- Closes a bath's deck opening and carries pump, heater and sensors, which lift out with it. Below: vapour of water, glycol or silicone oil, up to 200 °C.
- Datum: midway between the front deck studs; x right, y rearward, mm.
- Deck: opening x = ±64, y = 0 to 88; M4 studs at (±82, 0), (±82, 153); lid's edge at y = -23.5.
- Pump shaft, 5 across: (18, 45). Motor's M4 screws: (18, 21), (18, 69), with 0.75 of adjustment every way. Pump posts, M4: 36 from the shaft at 75°, 195°, 315°.
- Heater, M12: (-53, 14), (-53, 44). Sensors, M8: (-20, 76), (-28, 17), (-32, 47).
- Stainless tubes, 9.5 across: (40, 45), (-40, 76).
- Cable gland, 20.8 across: (58, 141).
- Control housing, M4: (±64, -3), (±64, 115).
- A stainless port bracket, 100 wide, stands across y = 153. Spanners put 40 N m into it about the y axis.
- 2,000 yearly.

Everything hangs from one flat plate, so its hole pattern sets how the parts line up. Laser cutting makes the outline and all holes but those for the housing's four studs, which are drilled. The steel is 304, which bears the hot vapour and welds to the tubes and bracket.

A spanner's 40 N m is held by studs 164 mm apart, so a rear stud sees 40,000 / 164 = 244 N, 32 mm outside the bracket. Of a 46 mm strip at the bracket's end, the gland's hole takes 18 mm and leaves 28 mm. At 2.66 mm thick it sees 244 × 32 × 6 / (28 × 2.66²) = 236 MPa, slightly above annealed 304's yield, so this is to be tested.

The plate is 180 mm square. It overlaps the opening by 26 mm at each side and 13 mm in front, clear of the lid.

The motor's holes are 5.5 mm, so it can shift until the shaft runs free. The 7 mm shaft hole still leaves 0.25 mm at the end of that shift. Tube holes have 0.1 mm all round for welding.

The model, in build123d:

```python
"""Head plate."""

import math
from build123d import *

PLATE_T = 2.66
GASKET_GAP = 1.5
DECK_Z = 420
BIG_D = 9.5
PLATE_W, PLATE_Y0, PLATE_Y1, PLATE_Z = 180, -13, 167, DECK_Z + GASKET_GAP
PLATE_TOP = PLATE_Z + PLATE_T
HEAD_STUDS = [(x, y) for x in (-82, 82) for y in (0, 153)]
RISER_STUDS = [(x, y) for x in (-64, 64) for y in (-3, 115)]
CABLE_AT = (58, 141)
GLAND_ROOM = 24
PUMP_AT = (18, 45)
PUMP_Z = 326
POSTS = [(36 * math.cos(math.radians(a)), 36 * math.sin(math.radians(a))) for a in (75, 195, 315)]
MOTOR_STUDS = [(0, -24), (0, 24)]
MOTOR_HOLE = 5.5  # the motor shifts 0.75 each way, and is tightened once the shaft runs free in its bush
HEATER_LEGS = [(-53, 14), (-53, 44)]
PROBE_AT = (-20, 76)
FLOAT_AT = (-28, 17)
BULB_AT = (-32, 47)
HEATER_THREAD = 12
PORT_X = 40
PORT_Y = 178
PORT_SOCKET = 6
PORT_Z = PLATE_TOP + 13
NECK_L = 36
NECK_Y = PORT_Y + PORT_SOCKET - NECK_L
RETURN_Y = 76
PRESSURE = [(PORT_X, PUMP_AT[1], PUMP_Z), (PORT_X, PUMP_AT[1], PORT_Z), (PORT_X, NECK_Y + PORT_SOCKET, PORT_Z)]
RETURN = [(-PORT_X, RETURN_Y, 335), (-PORT_X, RETURN_Y, PORT_Z), (-PORT_X, NECK_Y + PORT_SOCKET, PORT_Z)]
CUT = Mode.SUBTRACT


def about(centre, points):
    return [(centre[0] + x, centre[1] + y) for x, y in points]


def holes(places, d, depth):
    with Locations(*places):
        Cylinder(d / 2, 2 * depth, mode=CUT)


with BuildPart() as plate:
    with BuildSketch():
        with Locations((0, (PLATE_Y0 + PLATE_Y1) / 2)):
            RectangleRounded(PLATE_W, PLATE_Y1 - PLATE_Y0, 2)
    extrude(amount=PLATE_T)
    for places, d in ((HEAD_STUDS + about(PUMP_AT, POSTS), 4.5), (about(PUMP_AT, MOTOR_STUDS), MOTOR_HOLE), (RISER_STUDS, 4),
                      (HEATER_LEGS, HEATER_THREAD + 0.2), ([PUMP_AT], 7),
                      ([PROBE_AT, FLOAT_AT, BULB_AT], 8.2), ([PRESSURE[0][:2], RETURN[0][:2]], BIG_D + 0.2), ([CABLE_AT], GLAND_ROOM)):
        holes(places, d, PLATE_T)

result = plate.part
```
